- Returns a small swinging plastic guard, about 10 g, over the end of a planer's cutter.
- It sits round the guard's hub, 9.7 mm in diameter, between a fixed wall and the guard's plate 11 mm away.
- Seen from outside, with the pivot as datum (rearward, up): a fixed 4 mm peg at (7.5, -12.2) stands 3 mm out of the wall; a 3 mm peg on the guard, at (8.4, 13.4) when shut, stands 3 mm in from the plate.
- The guard opens by 28 degrees, clockwise in that view.
- Torque: at least 15 N mm shut, to lift the guard in any position of the planer, and at most 50 N mm open, so that wood moves it easily.
- Wood dust gets in.
- 30,000 a year.

The torque is small and the room is short, which suits a torsion spring of thin wire. I make it of 0.8 mm spring steel. Fitted with the guard shut, as the model shows it, it has 11 mm mean diameter and 5.35 turns. Its rate is 206,000 x 0.8⁴ / (64 x 11 x 5.35) = 22 N mm per radian, or 0.39 per degree.

Fitted 60 degrees wound, it gives about 23 N mm shut and 34 open. So it must be coiled with 60 degrees less than the model shows: 5.18 turns at 11.35 mm mean diameter and 1.86 mm pitch. Coiled to the model's own sizes, it would only touch the pegs and give nothing shut. The guard's own weight asks only 2 or 3. The stress at full swing is 32 x 34 / (π x 0.8³) = 680 MPa, which is mild for spring wire.

It is wound left-handed, so that opening the guard closes the coil. Even then about 10.0 mm stay free inside, over the 9.7 mm hub. The 1.8 mm pitch spreads the coil across the 11 mm gap, brings each leg level with its peg, and leaves dust room to fall out. Legs of 16 and 17 mm reach past the pegs. The wire is blackened.

The model, in CadQuery:

```python
"""Rebate spring, as fitted with the guard shut, not as coiled.

z is the pivot's axis and points outward, from the middle of the first leg's wire.
To lie on the pegs in the brief's view, the spring is turned 245 degrees anticlockwise.
"""

import cadquery as cq

REBATE_SPRING = (0.8, 11, 1925, -1.8, 16, 17)


def torsion_spring(wire, mean, angle, pitch, first, last):
    coil = cq.Wire.makeHelix(abs(pitch), abs(pitch) * angle / 360, mean / 2, lefthand=pitch < 0)
    start, end = (
        cq.Plane(
            origin=coil.positionAt(t),
            xDir=(0, 0, 1),
            normal=(coil.tangentAt(t).x, coil.tangentAt(t).y, 0),
        )
        for t in (0, 1)
    )
    first_leg = cq.Workplane(start).circle(wire / 2).extrude(-first)
    coils = cq.Workplane(start).circle(wire / 2).sweep(cq.Workplane(obj=coil), isFrenet=True)
    last_leg = cq.Workplane(end).circle(wire / 2).extrude(last)
    return coils.union(first_leg).union(last_leg)


result = torsion_spring(*REBATE_SPRING)
```
